- Carries a hinge above a slotted beam on a carriage that runs inside it.
- Datum: hinge axis, along y. x runs along the beam, z up.
- A steel sleeve, 14 mm round and 51.4 long, is held at its middle, y 0.
- Below, the carriage offers a level seat at z -42, from x -25 to 17 and out to y 22.5, with M5 threads at x -19 and 10, y 15.5.
- In between lies the slot, z -30 to -27, with rubber lips that reach up to z -25, meet at y 0 and are parted as it passes. The less they are parted, the better.
- A 16 mm cross tube swings round the hinge, its centre 20 mm away, above and behind.
- 850 N along x, either way, and 11 N·m of roll about x from a leg lying off centre.
- Wiped with disinfectant. Yearly need: 1,500.

The slot wants a thin plate and the roll a stiff one. The thinnest place under load is just below the sleeve, where the plate is 27 mm wide. At 4 mm thick its section modulus is 27 × 4² / 6 = 72 mm³, so 11 N·m give about 150 MPa. S355 leaves more than a factor of two there.

The blank is laser-cut and folded once, with an inside radius of 8 mm, twice the thickness. The foot turns to one side only and reaches y 22, on the seat. The bend starts at z -30, just under the slot, so only flat plate passes the lips.

The one-sided foot has less in hand than the neck. 850 N at 42 mm above the seat make 36 N·m, and the screw farther from the tipping edge, 35 mm away, holds them with about 1,000 N. From the plate's middle to the edge of that screw's head is 11 mm, so the pull bends its half of the foot with 11 N·m: at 20.5 × 4² / 6 = 55 mm³, 200 MPa. The roll adds 11 N·m over the whole 41 mm, or 109 mm³: 100 MPa. Together that is roughly 300 MPa, and S355 leaves a factor of about 1.2. The foot holds, but it is the fin's weakest place.

The head is 10.5 mm in radius. The cross tube's near side passes at 12 mm, which leaves 1.5 mm. From the head the plate widens to 41 mm at the slot. The sleeve's hole is 14.3 mm, for welding. Chrome covers both afterwards.

The model, in CadQuery:

```python
"""Fin. About the hinge's axis."""

import math
import cadquery as cq

HINGE_Z = 86                            # height of the strut hinge on the carriage
SLEEVE_D = 14
CUT_PLAY = 0.3                          # a laser-cut hole over the turned piece that goes through it
BEAM_Z = (7, 59)
SCREW_Z = 34
CARRIAGE_LEAD = 25
FIN_T, FIN_BEND, FIN_FLANGE = 4, 8, 22
FIN_SEAT, FIN_SCREWS = (42, 10), [(6, 15.5), (35, 15.5)]    # a key reaches each screw past the sleeve
M5_CLEAR = 5.5


def sin(a):
    return math.sin(math.radians(a))


def cos(a):
    return math.cos(math.radians(a))


def polar(r, a, origin=(0, 0)):
    return origin[0] + r * cos(a), origin[1] + r * sin(a)


def heading(p, q):
    return math.degrees(math.atan2(q[1] - p[1], q[0] - p[0]))


def lug_outline(plane, r, *corners):
    """A round end of radius r at the origin, with tangents to the first and last of the corners (anticlockwise)."""
    first, last = (polar(r, heading((0, 0), p) + way * math.degrees(math.acos(r / math.hypot(*p))))
                   for p, way in ((corners[0], -1), (corners[-1], 1)))
    a, b = heading((0, 0), last), heading((0, 0), first)
    return (
        cq.Workplane(plane)
        .polyline([first, *corners, last])
        .threePointArc(polar(r, a + (b - a) % 360 / 2), first)
        .close()
    )


FIN_FOOT = SCREW_Z + FIN_SEAT[1] - HINGE_Z      # the underside of the fin's flange, from the hinge
FIN_ROOT = FIN_FOOT + FIN_T + FIN_BEND          # where its bend begins
FIN_SPAN = -CARRIAGE_LEAD, FIN_SEAT[0] - CARRIAGE_LEAD - 1


def fin_outline():
    """The upright part of the fin, above its bend."""
    slot = BEAM_Z[1] - HINGE_Z
    return lug_outline("XZ", 10.5, (FIN_SPAN[0], slot), (FIN_SPAN[0], FIN_ROOT),
                       (FIN_SPAN[1], FIN_ROOT), (FIN_SPAN[1], slot))


upright = (
    fin_outline()
    .moveTo(0, 0)
    .circle((SLEEVE_D + CUT_PLAY) / 2)
    .extrude(FIN_T / 2, both=True)
)

centre = (FIN_T / 2 + FIN_BEND, FIN_ROOT)
foot = (
    cq.Workplane("YZ", origin=(FIN_SPAN[0], 0, 0))
    .moveTo(-FIN_T / 2, FIN_ROOT)
    .threePointArc(polar(FIN_BEND + FIN_T, 225, centre), (centre[0], FIN_FOOT))
    .lineTo(FIN_FLANGE, FIN_FOOT)
    .lineTo(FIN_FLANGE, FIN_FOOT + FIN_T)
    .lineTo(centre[0], FIN_FOOT + FIN_T)
    .threePointArc(polar(FIN_BEND, 225, centre), (FIN_T / 2, FIN_ROOT))
    .close()
    .extrude(FIN_SPAN[1] - FIN_SPAN[0])
)

screws = (
    cq.Workplane("XY", origin=(-CARRIAGE_LEAD, 0, FIN_FOOT))
    .pushPoints(FIN_SCREWS)
    .circle(M5_CLEAR / 2)
    .extrude(5, both=True)
)

result = upright.union(foot).cut(screws)
```
